Close the top of a field robot's tub and carry its electronics.

The tub ends in a flat, 3 mm thick rim, 526 × 251 mm outside, with an opening of 492 × 208 mm. The rim can take pressed-in M4 nuts wherever you want them.

From the opening's centre, x lengthwise, in mm:
- mast foot, standing on top: M6 bolts at (0, ±113) go down into the rim; an M8 screw at (0, 0) comes from below;
- computer: M2.5, 58 × 49 pattern centred on (−98, 0), with at least 5 mm of air under the board;
- receiver box: M4 from below at (155, 73) and (237, 73); 3 mm pegs at (196, 45) and (196, 101).

It carries 5 kg of instruments. Dust, no rain. Staff take it off by hand to reach the batteries. 25 a year.

Everything here is a flat sheet with holes, so one laser-cut blank of 5052 does it, 526 × 246 mm.

Thickness follows from the 5 kg. A 2 mm sheet carried only at its edges, over a 208 mm opening, sags about 0.7 mm under 50 N at the centre. That is small enough to need no ribs or folds, and a flat lid leaves the whole top free for equipment. It has no holes for the instruments yet; those wait for their pattern.

Sixteen 4.5 mm holes take M4 screws into the rim: six along each long side and two more at each end, none more than about 103 mm from the next. That keeps the sheet down against dust without a gasket.

The mast's bolts pass through 6.6 mm holes and its central screw through a 9 mm one. Four 4.2 mm holes take pressed-in standoffs, which leave 6 mm of air under the computer. The receiver box gets two screw holes and two 3.4 mm peg holes.

People lift it by its cut edges, and left sharp from the laser these can cut a hand. So the outer edge has a 0.3 mm break all round, on both faces.

CAD program (OpenSCAD, mm):

```openscad
// Lid.

$fn = 96;

SIDES = [-1, 1];
THIN = 2;
EDGE_BREAK = 0.3;  // on the outer edge, where hands lift the lid
CLEAR = [[2.5, 2.9], [3, 3.4], [4, 4.5], [5, 5.5], [6, 6.6], [8, 9], [12, 12.5]];  // clearance holes
POST_D = 4.2;
LID_L = 526;
LID_W = 246;
LID_R = 3;
RIM_SCREW_X = [51, 154, 254];
RIM_SCREW_Y = 113;
LID_SCREWS = [
    for (p = [for (x = RIM_SCREW_X) [x, RIM_SCREW_Y], [RIM_SCREW_X[2], 45]], i = SIDES, j = SIDES)
        [i * p[0], j * p[1]]
];
CORE_SCREW = 8;
COMPUTER_X = -98;
COMPUTER_HOLES = [58, 49];
BOX_XY = [196, 73];
BOX_SCREWS = 82;
BOX_PEGS = 56;
PEG_D = 3;
eps = 0.01;

function corners(size, centre = [0, 0]) =
    [for (i = SIDES, j = SIDES) centre + [i * size[0] / 2, j * size[1] / 2]];

LID_POSTS = corners(COMPUTER_HOLES, [COMPUTER_X, 0]);
BOX_HOLES = [for (i = SIDES) BOX_XY + [i * BOX_SCREWS / 2, 0]];

module outline(inset = 0) {
    offset(r = LID_R - inset)
        square([LID_L - 2 * LID_R, LID_W - 2 * LID_R], center = true);
}

module plate() {
    hull() {
        linear_extrude(THIN)
            outline(EDGE_BREAK);
        translate([0, 0, EDGE_BREAK])
            linear_extrude(THIN - 2 * EDGE_BREAK)
                outline();
    }
}

module holes(points, d) {
    for (p = points)
        translate([p[0], p[1], -eps])
            cylinder(d = d, h = THIN + 2 * eps);
}

difference() {
    plate();
    holes(LID_SCREWS, lookup(4, CLEAR));
    holes([for (j = SIDES) [0, j * RIM_SCREW_Y]], lookup(6, CLEAR));
    holes([[0, 0]], lookup(CORE_SCREW, CLEAR));
    holes(LID_POSTS, POST_D);
    holes(BOX_HOLES, lookup(4, CLEAR));
    holes([for (j = SIDES) BOX_XY + [0, j * BOX_PEGS / 2]], lookup(PEG_D, CLEAR));
}
```
